- Covers the top and sides of a chiller case and lifts straight off for cleaning.
- Datum: middle of the rear face at floor level; x, y forward, z up, mm.
- Rests on a front wall and a rear panel, ±138 wide and 422 high, whose nuts stand 1 proud.
- M4 screws on top at (±30, 18). On the +x side at (y, z) 435/401, 435/63 and 16/63. On the −x side at 435/401, 60/401 and 248/401.
- A separate panel closes the −x side up to z 387; its top edge tucks behind the hood.
- Two 16 mm ports rise at (−82, 240) and (−22, 240), closed by rubber collars with 19 mm necks.
- A 32 mm fill neck rises at (97, 366), under a 62 mm rubber ring.
- The front cover begins at y 460. The +x side is closed down to z 33.
- Spilled water and glycol; 1,500 a year.

Lifting straight off means that every opening must be a plain hole round an upright fitting. The ports get 19 mm holes, which the collar necks fill, and the fill neck gets 35 mm, hidden under its ring.

The sheet is 1 mm stainless 304, which stands spills, laser cut and folded twice. The top is 280 mm wide and 459 mm long, which leaves 1 mm to the front cover. Its inner faces sit 1 mm off the frame, just what the nut heads need.

The legs are unequal: 391 mm on the +x side and 36.5 mm on the other. The short one only has to lap the side panel and carry three screws. It also makes the part foldable. With two 391 mm legs on a 280 mm top, the first leg would cross the brake's centre line and strike the ram during the second fold.

All eight screw holes are 4.5 mm for M4.

CAD program (build123d, mm):

```python
"""Hood. z = 0 is the outside of its top, 424 above the floor; x and y are the brief's."""

from build123d import *

WIDTH = 280
HEIGHT = 424
CASE_Z = 33
SKIN = 1
SIDE_X = WIDTH / 2
WALL_Y = 460
HOOD_L = WALL_Y - 1
BREAK_Z = 387.5
M4_CLEAR = 4.5
SIDE_SCREWS = [(435, 401), (435, 63), (16, 63)]
LAP_SCREWS = [(60, 401), (248, 401)]
TOP_SCREWS = [(-30, 18), (30, 18)]
COLLAR_NECK = 19
TANK_Y = 307
FILL = (97, 59)
NECK_D = 32
PUMP = (-56, -14)
OUTLET = (-26, -53)
RETURN = (34, -53)
PORTS = [(PUMP[0] + x, PUMP[1] + y) for x, y in (OUTLET, RETURN)]
CUT = Mode.SUBTRACT
X = Vector(1, 0, 0)
Z = Vector(0, 0, 1)


def holes(d, places, plane=Plane.XY, reach=3):
    with Locations(plane), Locations(*places):
        Cylinder(d / 2, 2 * reach, mode=CUT)


def fold(edge, out, up, width, height, t):
    """A right-angle flange, inside radius t; edge is the middle of its outside corner."""
    with BuildPart() as flange:
        with BuildSketch(Plane(edge, x_dir=out, z_dir=out.cross(up))):
            with Locations((-2 * t, 2 * t)):
                Circle(2 * t)
                Circle(t, mode=CUT)
                Rectangle(2 * t, 2 * t, align=(Align.MIN, Align.MAX), mode=Mode.INTERSECT)
            with Locations((0, 2 * t)):
                Rectangle(t, height - 2 * t, align=(Align.MAX, Align.MIN))
        extrude(amount=width / 2, both=True)
    add(flange.part)


def patch(u0, u1, v0, v1, mode=Mode.ADD):
    with Locations((u0, v0)):
        Rectangle(u1 - u0, v1 - v0, align=Align.MIN, mode=mode)


with BuildPart() as hood:
    with BuildSketch():
        patch(2 * SKIN - SIDE_X, SIDE_X - 2 * SKIN, 0, HOOD_L)
    extrude(amount=-SKIN)
    for s, foot, screws in ((1, CASE_Z, SIDE_SCREWS), (-1, BREAK_Z, SIDE_SCREWS[:1] + LAP_SCREWS)):
        fold((s * SIDE_X, HOOD_L / 2, 0), X * s, -Z, HOOD_L, HEIGHT - foot, SKIN)
        holes(M4_CLEAR, [(y, z - HEIGHT) for y, z in screws], Plane.YZ.offset(s * SIDE_X))
    holes(M4_CLEAR, TOP_SCREWS)
    holes(COLLAR_NECK, PORTS, Pos(0, TANK_Y))
    holes(NECK_D + 3, [FILL], Pos(0, TANK_Y))

result = hood.part
```
